- Carries a permanent-magnet ring on a servo motor's shaft and closes the magnetic path behind it.
- Shaft seat: 12.03 h5, with room for the full length of the ring.
- Magnet: sintered NdFeB, brittle, 19 mm bore, 24.4 mm outside, 42 mm long. It is bonded on with silicone that holds spacer beads and cures at 150 °C.
- End rings of 12 mm bore stand against both ends.
- Torque 1.47 N m at peak, either way; up to 4000 rpm.
- One a motor, 10,000 a year.

The part must conduct flux and run true. The motor's torque loads it lightly; its highest stress comes from the fit on the shaft. A plain sleeve of free-cutting steel does this, drilled, reamed and turned in one holding so that bore and outside share an axis.

The 12 H6 bore is 0.01 to 0.03 mm tight on the shaft, and the core goes on hot. At 0.03 mm the fit presses with 210,000 × 0.03 / (2 × 12) × (1 − 12² / 18.85²) = 156 MPa and pulls the bore round its rim with about 370 MPa. Together these pass the yield point of cold-drawn free-cutting steel, about 375 MPa, so the steel next to the bore yields a little. It stretches by less than 0.25%, which this ductile steel bears, and the grip stays ample: even 0.011 mm gives 57 MPa, which at a friction of 0.1 holds 0.1 × 57 × π × 12² × 42 / 2 = 54,000 N mm, or 54 N m, against 1.47 N m. The length is the magnet's 42 mm.

The outside is the real choice. At 150 °C the steel grows by about 0.03 mm across while the magnet hardly grows, and a tight core could crack it. At 18.85 h8 the core leaves a 0.075 mm bond line all round, which the silicone fills and which stays elastic. Peak torque loads that bond with only 1470 / (2π × 9.4² × 42) = 0.06 MPa.

Chamfers of 0.4 mm lead the core onto the shaft and into the magnet.

CAD program (CadQuery, mm):

```python
"""Rotor core."""

import cadquery as cq

LEAD_IN = 0.4
SHEETS = 84
SHEET_T = 0.5
STACK = SHEETS * SHEET_T
MAGNET_BORE = 19
MAGNET_BOND = 0.075  # an elastic bond line keeps the warm core from stretching the brittle ring
CORE_D = MAGNET_BORE - 2 * MAGNET_BOND
ROTOR_SEAT_D = 12

result = (
    cq.Workplane("XY")
    .circle(CORE_D / 2)
    .circle(ROTOR_SEAT_D / 2)
    .extrude(STACK)
    .faces("<Z or >Z")
    .edges()
    .chamfer(LEAD_IN)
)
```
